The rear edge of a drone's battery hatch meets the fixed back of the fuselage. On the right side, this part supports that edge and holds the hatch's corner screw.

Positions run from the seam, the centre line and the ground.

- Hatch in front, fixed skin behind; each is 2 mm thick.
- The outside is 516 mm wide at a height of 660 mm, and the crown is at 860 mm.
- A plywood frame's front face stands 12 mm behind the seam, and the part may be glued to it. A rail's top, at 664 mm, is the lower limit.
- A matching part covers the left side up to the centre line.
- One M3 × 8 screw, square to the skin: 10 mm ahead of the seam, 227 mm out, 780 mm up. It is undone daily and holds 35 N.
- Quantity: 40 a year.

I make this a curved strip, 4 mm thick, from the rail up to the crown. It reaches 20 mm forward under the hatch and 12 mm back to the frame. The hatch thus rests on a continuous ledge, and the fixed skin is glued to the same piece, which keeps both flush.

The strip begins 2.18 mm below the outside, 0.18 mm under the skins. At the crown it stops 0.09 mm short of the centre line, which is half the glue gap to the left part.

The screw is undone daily, so it gets a brass insert. A boss 8 mm across reaches 11 mm below the outside, with a 4 mm hole through it. That leaves 2 mm of nylon round the insert and room for its 6 mm length.

The piece is sintered from nylon powder, lying flat. The curve changes along its width and the boss is tilted, which would be awkward to mill from sheet.

The part in CadQuery (millimetres):

```python
"""Hatch ring right. x runs from the centre line, with the right side negative, y aft and z up from the ground; the seam is at y = -124."""

import math
import cadquery as cq

BOND = 0.1
SPLIT = 0.09  # half the glue line between two halves of a formed skin
DRAFT = 1.5  # degrees, on the sides, crown and keel of formed shells
INSERT = (4, 6)
BELLY = 460
HULL = (
    (-1216, 8, 542, 558, 550, 0, 2, 2),
    (-1195, 45, 521, 594, 550, 5, 2, 2.2),
    (-1135, 104, 495, 657, 553, 25, 2, 2.5),
    (-1020, 171, 471, 741, 556, 80, 2, 2.8),
    (-850, 222, BELLY, 797, 560, 130, 2.05, 3),
    (-560, 247, BELLY, 821, 610, 156, 2.3, 2.9),
    (-280, 256, BELLY, 834, 660, 172, 2.65, 2.7),
    (-124, 258, BELLY, 860, 660, 172, 2.85, 2.7),
    (10, 259, BELLY, 905, 660, 172, 2.9, 2.65),
    (150, 259, BELLY, 922, 660, 172, 2.9, 2.6),
    (400, 252, BELLY, 933, 660, 168, 2.7, 2.4),
    (480, 246, BELLY, 935, 664, 130, 2.6, 2.3),
    (600, 226, 496, 932, 700, 90, 2.5, 2.3),
    (745, 178, 564, 911, 760, 40, 2.4, 2.3),
    (820, 150, 602, 899, 780, 20, 2.4, 2.3),
    (900, 122, 656, 880, 790, 10, 2.4, 2.3),
    (965, 88, 712, 864, 790, 0, 2.4, 2.3),
)
HULL_WALL = 2
LIP, LIP_DEEP = 4, HULL_WALL + BOND
BOSS, BOSS_DEEP = 8, 11  # round a tapping screw or an insert in a printed piece: diameter, and depth under the skin's outside
FRAME = 6
BAY_FRAME_Y = -109
HATCH_RING_Y = (-144, BAY_FRAME_Y - FRAME / 2 - BOND)
HATCH_SCREW = (-134, 28)  # y, degrees round the hull
SILL_Z = (655, 664)
SLACK = 0.08
LEAN = math.tan(math.radians(DRAFT))


def solve(rises, low, high):
    """Where a rising function passes 0."""
    for _ in range(30):
        low, high = (low, (low + high) / 2) if rises((low + high) / 2) > 0 else ((low + high) / 2, high)
    return (low + high) / 2


def fairing(rows):
    """How far each row lies along the body, and how its sizes change there without overshooting."""
    steps = [math.hypot(b[0] - a[0], max(abs(v - u) for u, v in zip(a[1:4], b[1:4]))) for a, b in zip(rows, rows[1:])]
    rates = [[(v - u) / h for u, v in zip(a, b)] for a, b, h in zip(rows, rows[1:], steps)]
    inner = [[2 * p * q / (p + q) if p * q > 0 else 0 for p, q in zip(a, b)] for a, b in zip(rates, rates[1:])]
    run = [0]
    for step in steps:
        run.append(run[-1] + step)
    return run, [rates[0], *inner, rates[-1]]


RUN, SLOPES = fairing(HULL)


def row_along(s):
    k = min(max(sum(r <= s for r in RUN) - 1, 0), len(HULL) - 2)
    h = RUN[k + 1] - RUN[k]
    t = (s - RUN[k]) / h
    return [(1 + 2 * t) * (1 - t) ** 2 * a + t * (1 - t) ** 2 * h * p + t * t * (3 - 2 * t) * b + t * t * (t - 1) * h * q
            for a, b, p, q in zip(HULL[k], HULL[k + 1], SLOPES[k], SLOPES[k + 1])]


def run_to(y):
    return solve(lambda s: row_along(s)[0] - y, -12, RUN[-1] + 20)


def station(y):
    """The faired row at y."""
    return row_along(run_to(y))


def stations(start, end, pitch):
    """Evenly spaced places from start to end: a loft through uneven sections bulges."""
    a, b = run_to(start), run_to(end)
    count = max(round((b - a) / pitch), 2)
    return [start, *(row_along(a + (b - a) * k / count)[0] for k in range(1, count)), end]


def fullness(row, x, z):
    """Under 1 inside the section of that row, over 1 outside."""
    _, half, bottom, top, mid, flat, above, below = row
    wide, high = abs(x) + LEAN * abs(z - mid), abs(z - mid) + LEAN * abs(x)
    if z >= mid:
        return (wide / half) ** above + (high / (top - mid)) ** above
    return (max(wide - flat, 0) / (half - flat)) ** below + (high / (mid - bottom)) ** below


def hull(y, angle):
    """The point of the hull's outside at y, in that direction from its widest line, and its normal."""
    row, step = station(y), 0.05
    c, s = math.cos(math.radians(angle)), math.sin(math.radians(angle))
    centre = row[4]
    r = solve(lambda r: fullness(row, r * c, centre + r * s) - 1, 0, 400)
    x, z = r * c, centre + r * s
    normal = cq.Vector(
        fullness(row, x + step, z) - fullness(row, x - step, z),
        fullness(station(y + step), x, z) - fullness(station(y - step), x, z),
        fullness(row, x, z + step) - fullness(row, x, z - step),
    )
    return cq.Vector(x, y, z), normal.normalized()


def ring(y, depth, count=56):
    """Points all round the hull at y, depth under its outside, from the right side on."""
    points = []
    for k in range(count):
        p, n = hull(y, 360 * k / count + 180)
        t = cq.Vector(0, 1, 0) - n * n.y
        points.append(p - n * depth + t * (depth * n.y / t.y))
    return points


def hoop(points):
    """A closed smooth wire through points."""
    edge = cq.Edge.makeSpline(points, periodic=True, parameters=list(range(len(points) + 1)))
    return cq.Wire.assembleEdges([edge])


def body(start, end, depth):
    """The solid inside the hull from start to end, depth under its outside."""
    wires = [hoop(ring(y, depth)) for y in stations(start, end, min(30, (end - start) / 3))]
    return cq.Workplane(obj=cq.Solid.makeLoft(wires))


def make_hatch_ring_left():
    """A strip under the skin with a boss for the insert of the hatch's screw."""
    low = SILL_Z[1] + BOND
    keep = cq.Workplane(origin=(SPLIT, -1000, low)).box(400 - SPLIT, 1000, 1000 - low, centered=False)
    depth = LIP_DEEP + SLACK
    strip = body(*HATCH_RING_Y, depth).cut(body(*HATCH_RING_Y, depth + LIP)).intersect(keep)

    point, normal = hull(*HATCH_SCREW)
    plane = cq.Plane(origin=point - normal * BOSS_DEEP, normal=normal)
    boss = cq.Workplane(plane).circle(BOSS / 2).extrude(BOSS_DEEP - LIP_DEEP - LIP / 2)
    hole = cq.Workplane(plane).circle(INSERT[0] / 2).extrude(BOSS_DEEP, both=True)
    return strip.union(boss).cut(hole)


part = make_hatch_ring_left()

result = part.mirror("YZ")
```
